Where a removable spray tank plugs into a drone, drips must not run through the deck onto the electronics below. The liquid socket, 20 mm across, stands upright in the middle of a 28 mm hole in the flat deck, floats on rubber mounts to follow the tank, which has 1 mm of play each way, both fore and aft and across, and ends 1.5 mm above the deck. When the tank is seated, a 24 mm flange round its spigot comes down to 1.6 mm above the deck and must not be held up. The seal meets concentrated pesticide daily, and 4,000 are needed a year.

The gap to close is a ring 4 mm wide that changes shape as the socket floats. A moulded rubber ring bridges it, made of FKM, since it meets pesticide at full strength. It has a collar round the socket, a band glued to the deck, and between them a fold that gives way to the socket.

A flat washer with a 19.2 mm hole would be simpler, but it hugs the socket by only 0.4 mm a side. When the tank pulls the socket 1 mm over, a gap of about 0.6 mm opens behind it, and about 1 mm when it goes 1.4 mm into a corner, and drips can run through. A smaller hole in flat sheet would make the rubber bulge up under the tank's flange.

The collar is 1 mm thick, and its hole is 16.6 mm, 1.7 mm a side under the socket. That is 0.3 mm more than the socket moves into a corner, so the rubber hugs it all round wherever it stands, even when it has taken a little set. It stretches the collar by a fifth, which FKM bears. The fold is 0.5 mm thick and dips 0.7 mm as moulded. The socket squeezes it to a depth of about 2 mm, and 2.4 mm at most in a corner. It has to stay within the deck's 2.5 mm, because a sheet-metal flange lies under the edge of the hole. Outside the ring measures 40 mm, which leaves a 6 mm band on the deck for glue. It slides down a cone onto the socket, and its collar is pressed level with the socket's rim.

Thickness is set from above. The tank's flange stops 1.6 mm over the deck, so a collar and band 1.5 mm high just fit beneath it and don't hold the tank up. They also end level with the socket's rim, so drips that the fold can't hold spread outward over the deck. The fold catches the first drips, so it has to be wiped out when the tank is off.

CAD program (CadQuery, mm):

```python
"""Deck seal."""

import cadquery as cq

COUPLING_D, COUPLING_HOLE = 20, 28
DECK_SEAL = (40, COUPLING_D - 3.4, 1.5)  # outside, hole, height; hugs the socket even 1.4 mm off the middle
COLLAR_T, FOLD_T, FOLD_DIP = 1, 0.53, 0.8  # the fold is measured upright: 0.5 through the rubber; its dip to the corner before rounding, which leaves 0.7
SIDE = "XZ"


def make_deck_seal():
    """From the deck up, drawn free; the socket widens the collar, and presses the fold deeper into the gap."""
    outside, hole, top = DECK_SEAL
    inner, collar, band = hole / 2, hole / 2 + COLLAR_T, COUPLING_HOLE / 2
    middle = (collar + band) / 2
    profile = cq.Sketch().polygon([
        (inner, 0), (collar, 0), (middle, -FOLD_DIP), (band, 0), (outside / 2, 0), (outside / 2, top), (band, top),
        (band, FOLD_T), (middle, FOLD_T - FOLD_DIP), (collar, FOLD_T), (collar, top), (inner, top), (inner, 0)])
    for x, z, radius in [(middle, -FOLD_DIP, 1.5), (band, FOLD_T, 0.5), (middle, FOLD_T - FOLD_DIP, 1), (collar, FOLD_T, 0.5)]:
        profile = profile.reset().vertices(cq.selectors.NearestToPointSelector((x, z, 0))).fillet(radius)
    return cq.Workplane(SIDE).placeSketch(profile.reset()).revolve(360, (0, 0, 0), (0, 1, 0))


result = make_deck_seal()
```
